- Holds a steering motor under the dashboard of a stripped car, where the steering column used to be.
- Datum: the motor's axis and its front flange face.
- Motor: square flange 130 mm, 12 mm thick, spigot 110 mm, four M8 bolts on a 145 mm circle at 45°. The body, 120 mm across, reaches 190 mm back.
- The car's cross beam offers a flat face, parallel to the axis and 90 mm below it. Its M8 threads are 85 mm to each side, 40 and 110 mm behind the flange face.
- The pocket in the dashboard is 230 mm wide.
- The motor turns with up to 25 N m. A driver may also pull on the rim with 300 N, 185 mm above the axis.
- Screws must be reachable with the motor in place.
- Two a year.

Two faces at right angles call for one bent plate: S235, 5 mm thick, cut by laser and folded once with an 8 mm inside radius.

The driver's pull decides the thickness. A force of 300 N acts 185 + 90 = 275 mm above the mounting face, which gives 83 N m at the bend. Over a width of 210 mm and 5 mm of steel (875 mm³) that is 94 MPa, against a yield of 235 MPa. The big spigot hole weakens the upright face, but there the motor's own 12 mm flange backs it.

The 210 mm width fits the pocket with 10 mm to spare on each side, and lets the four fixing screws sit beside the motor, where a key can reach them. The base reaches 130 mm back, 20 mm past the rear screws. The spigot hole has 0.5 mm of play.

The part in CadQuery (millimetres):

```python
"""Steering bracket. Takes the column's place on the cross beam.

The origin is on the motor's axis, at its front flange face; z runs along the axis toward the driver, x upward.
"""

import cadquery as cq

METRIC = {3: (0.5, 3.4, 5.5, 2.5), 4: (0.7, 4.5, 7, 3), 5: (0.8, 5.5, 8.5, 4), 6: (1, 6.6, 10, 5), 8: (1.25, 9, 13, 6), 10: (1.5, 11, 16, 8), 12: (1.75, 13.5, 18, 10), 16: (2, 17.5, 24, 14), 20: (2.5, 22, 30, 17)}
STEER_SPIGOT = 110
STEER_PCD = 145
BRACKET_W, BRACKET_L, BRACKET_H, BRACKET_DROP, BRACKET_T, BRACKET_BEND = 210, 135, 160, 90, 5, 8
BRACKET_HOLES = [(side * 85, z) for side in (-1, 1) for z in (-40, -110)]

section = [
    (-BRACKET_DROP, BRACKET_T),
    (BRACKET_H - BRACKET_DROP, BRACKET_T),
    (BRACKET_H - BRACKET_DROP, 0),
    (BRACKET_T - BRACKET_DROP, 0),
    (BRACKET_T - BRACKET_DROP, BRACKET_T - BRACKET_L),
    (-BRACKET_DROP, BRACKET_T - BRACKET_L),
]

bracket = (
    cq.Workplane("XZ")
    .polyline(section)
    .close()
    .extrude(BRACKET_W / 2, both=True)
    .edges(cq.selectors.NearestToPointSelector((BRACKET_T - BRACKET_DROP, 0, 0)))
    .fillet(BRACKET_BEND)
    .edges(cq.selectors.NearestToPointSelector((-BRACKET_DROP, 0, BRACKET_T)))
    .fillet(BRACKET_BEND + BRACKET_T)
)

bracket = (
    bracket.faces(">Z")
    .workplane(origin=(0, 0, 0))
    .hole(STEER_SPIGOT + 0.5)
    .faces(">Z")
    .workplane(origin=(0, 0, 0))
    .polarArray(STEER_PCD / 2, 45, 360, 4)
    .hole(METRIC[8][1])
)

seat_holes = (
    cq.Workplane("YZ", origin=(-BRACKET_DROP, 0, 0))
    .pushPoints(BRACKET_HOLES)
    .circle(METRIC[8][1] / 2)
    .extrude(2 * BRACKET_T, both=True)
)

result = bracket.cut(seat_holes)
```
